A lifting clamp for kerbstones hangs from a ring by two links, each pulling on the tail of one arm. This is the link; 4,000 are needed a year.

- One end rocks in the end of a closed ring of 16 mm round bar.
- The other end holds a bolt with a 14 mm shoulder, 170 mm from the middle of the link's own bar where it lies in the ring.
- The link straddles a 12 mm arm and a 16.5 mm spacer side by side on that bolt, and needs 30 mm between its inner faces. Its outer faces may be 57 mm apart at most.
- Pull: 2.75 kN in normal use. A 55 mm slab in a wrongly set clamp raises it to 8.4 kN, and the link must not yield.
- The arm's middle is 7.75 mm off the link's middle plane.
- Outdoor use, with knocks and stone dust.

A U does both jobs: its crown lies in the ring and its two legs end in eyes for the bolt. The crown decides the steel. Taken as a straight beam 43 mm between leg centres, 8.4 kN gives 90 N·m on 12 mm bar (170 mm³), or 530 MPa, and the curve raises that to an estimated 680 on the inside. Mild steel would yield, so I use 42CrMo4, quenched and tempered.

Welded eyes would put joints in hardened steel, so the link is drop forged in one piece, parted flat through the U. The eyes are 29 mm across and 13 mm thick at the parting, with 3 degrees of draft left on their faces; no machining is needed there. A 14.5 mm hole is drilled through both in line, leaving 7.25 mm of wall. Where bar runs into eye, a 4 mm radius softens the change. Primer and powder coat keep out rust without pickling, which could embrittle the steel.

CAD program (CadQuery, mm):

```python
"""Link."""

from math import radians, tan
import cadquery as cq

LINK_HOLE_D = 14.5
EYE_D, EYE_T, EYE_DRAFT, EYE_R = 29, 13, 3, 4  # thickness at the parting; radius of the rim and of the neck
LINK_BAR, LINK_L = 12, 170  # length from the bolt to the middle of the crown
LINK_GAP = 30  # takes the arm and the spacer, 28.5 together
LINK_R = (LINK_GAP + EYE_T) / 2


def make_link_blank():
    """The forging: a U of round bar with two solid eyes, whose faces have draft from the parting."""
    rim = EYE_T / 2 - EYE_D * tan(radians(EYE_DRAFT))
    section = (
        cq.Workplane("YZ")
        .polyline([(side * y, side * z) for side in (1, -1) for y, z in ((rim, -EYE_D), (EYE_T / 2, 0), (rim, EYE_D))])
        .close()
        .extrude(EYE_D, both=True)
    )
    # the seam of the rim is on the side away from the bar
    eye = (
        cq.Workplane(cq.Plane(origin=(0, EYE_T / 2 + 0.1, 0), xDir=(-1, 0, 0), normal=(0, -1, 0)))
        .circle(EYE_D / 2)
        .extrude(EYE_T + 0.2)
        .edges("%CIRCLE")
        .fillet(EYE_R)
        .intersect(section)
    )
    path = (
        cq.Workplane("XY")
        .moveTo(EYE_D / 4, -LINK_R)
        .lineTo(LINK_L - LINK_R, -LINK_R)
        .threePointArc((LINK_L, 0), (LINK_L - LINK_R, LINK_R))
        .lineTo(EYE_D / 4, LINK_R)
    )
    # the necks, where the bar runs into the rims of the eyes
    necks = cq.selectors.BoxSelector(
        (EYE_D / 2 - EYE_R, -LINK_R - EYE_T, -LINK_BAR / 2 - 1),
        (EYE_D / 2 + 1, LINK_R + EYE_T, LINK_BAR / 2 + 1),
        boundingbox=True,
    )
    return (
        cq.Workplane("YZ", origin=(EYE_D / 4, -LINK_R, 0))
        .circle(LINK_BAR / 2)
        .sweep(path)
        .union(eye.translate((0, LINK_R, 0)))
        .union(eye.translate((0, -LINK_R, 0)))
        .edges(necks)
        .fillet(EYE_R)
    )


blank = make_link_blank()
hole = cq.Workplane("XZ").circle(LINK_HOLE_D / 2).extrude(LINK_R + EYE_T, both=True)
link = blank.cut(hole)

result = link
```
